A bracket is wanted that stands a valve and its servo over the floor of a wet bowl. Datum: the valve's axis, z along it, y downward.

The valve body, 38 mm across with flats at x = ±17, has its end face at z = 14, a neck of 18 mm through it, and four M3 threads on a 28 mm circle at 45 degrees. A standard servo has its output axis at x = 0, y = −45, pointing to +z, and its ears seat at z = 18. Its case is 40.4 × 20 mm, centred at x = 10.1; the screw holes are 49.5 × 10 mm apart. The cable leaves at the end of the case next to the output axis, at x = −10.1. The floor lies at y = 30.5, with M3 threads at x = ±22, z = 24. A level probe, 8 mm wide, is bonded at z = 13, x = 22, from 14 to 26 mm above the floor.

Equal gears on the two axes transmit up to 0.6 N m and push apart with 10 N. One a year.

The bracket's real task is to hold two gear axes 45 mm apart, so valve and servo sit on one plate, 5 mm thick, from z = 13 to 18. The body's end drops 1 mm into a 38.3 mm recess, which centres it; the four screws only clamp.

The servo's ears need more thread than the plate offers. Round the 41 × 20.6 mm window I thicken it to a frame of 7.5 mm with 2.3 mm pilots for tapping screws. A notch at the end of the window lets the cable through.

Two legs run from the plate to the floor on either side of the valve, so the space under its middle stays free. Each ends in a 4 mm foot that reaches out to z = 24, where a screwdriver comes down past the plate before the servo goes in. At the height of the probe the leg is wide enough to carry it.

Plate, frame and feet lie in different planes. Sintered PA12 makes them in one piece without tooling, and bears the juice.

CAD program (CadQuery, mm):

```python
"""Valve bracket."""

import cadquery as cq

M3_CLEAR = 3.4
TAPPING_PILOT = 2.3
KEEL = 75
BOWL_INSET = 10
BOWL_WALL = 1.5
BOWL_FLOOR = KEEL - BOWL_INSET - BOWL_WALL
VALVE_DROP = 33
VALVE_D = 38
VALVE_L = 28
VALVE_PCD = 28
VALVE_NECK = 18
VALVE_PLATE, VALVE_FEET, VALVE_FOOT_T = (13, 18), (22, 24), 4
GEAR_M = 1.5
GEAR_TEETH = 30
GEAR_CENTRES = GEAR_M * GEAR_TEETH
SERVO_L = 40.4
SERVO_W = 20
SERVO_EARS = 54.5
SERVO_HOLES = (49.5, 10)
SERVO_AXIS = 10.1
SERVO_MID, SERVO_FRAME = SERVO_AXIS - SERVO_L / 2, 7.5
SERVO_SEAT = cq.Plane(origin=(0, -GEAR_CENTRES, VALVE_PLATE[1]), xDir=(-1, 0, 0), normal=(0, 0, 1))
FOOT_HOLES = [(side * VALVE_FEET[0], VALVE_FEET[1]) for side in (-1, 1)]


def servo_holes():
    return [(SERVO_MID + x * SERVO_HOLES[0] / 2, y * SERVO_HOLES[1] / 2) for x in (-1, 1) for y in (-1, 1)]


front, back = VALVE_PLATE
floor = BOWL_FLOOR - VALVE_DROP

plate = (
    cq.Workplane("XY", origin=(0, 0, front))
    .polyline([
        (-20, -GEAR_CENTRES + 5), (-26, 0), (-26, floor), (-17, floor), (-15, 17),
        (15, 17), (17, floor), (26, floor), (26, 0), (34, -GEAR_CENTRES + 5),
    ])
    .close()
    .moveTo(0, 0)
    .circle(VALVE_NECK / 2 + 0.3)
    .polarArray(VALVE_PCD / 2, 45, 360, 4)
    .circle(M3_CLEAR / 2)
    .extrude(back - front)
)

servo_plate = (
    cq.Workplane(SERVO_SEAT)
    .center(SERVO_MID, 0)
    .rect(SERVO_EARS + 12, SERVO_W + 10)
    .extrude(-SERVO_FRAME)
    .edges("|Z")
    .fillet(3)
)
servo_body = cq.Workplane(SERVO_SEAT).center(SERVO_MID, 0).rect(SERVO_L + 0.6, SERVO_W + 0.6).extrude(-SERVO_FRAME)
servo_lead = cq.Workplane(SERVO_SEAT).center(SERVO_AXIS, 0).rect(6, 5).extrude(-SERVO_FRAME)  # lets the lead through
servo_screws = cq.Workplane(SERVO_SEAT).pushPoints(servo_holes()).circle(TAPPING_PILOT / 2).extrude(-SERVO_FRAME)

# pilot for the valve body
pilot = cq.Workplane("XY", origin=(0, 0, VALVE_L / 2)).circle(VALVE_D / 2 + 0.15).extrude(-back)

foot_h = VALVE_FEET[1] - back + 1
feet = (
    cq.Workplane("XZ", origin=(0, floor, 0))
    .pushPoints(FOOT_HOLES)
    .circle(4)
    .extrude(VALVE_FOOT_T)
    .pushPoints([(x, z - foot_h / 2) for x, z in FOOT_HOLES])
    .rect(8, foot_h)
    .extrude(VALVE_FOOT_T)
    .pushPoints(FOOT_HOLES)
    .circle(M3_CLEAR / 2)
    .cutBlind(VALVE_FOOT_T)
)

result = (
    plate.union(servo_plate)
    .cut(servo_body)
    .cut(servo_lead)
    .cut(servo_screws)
    .cut(pilot)
    .union(feet)
)
```
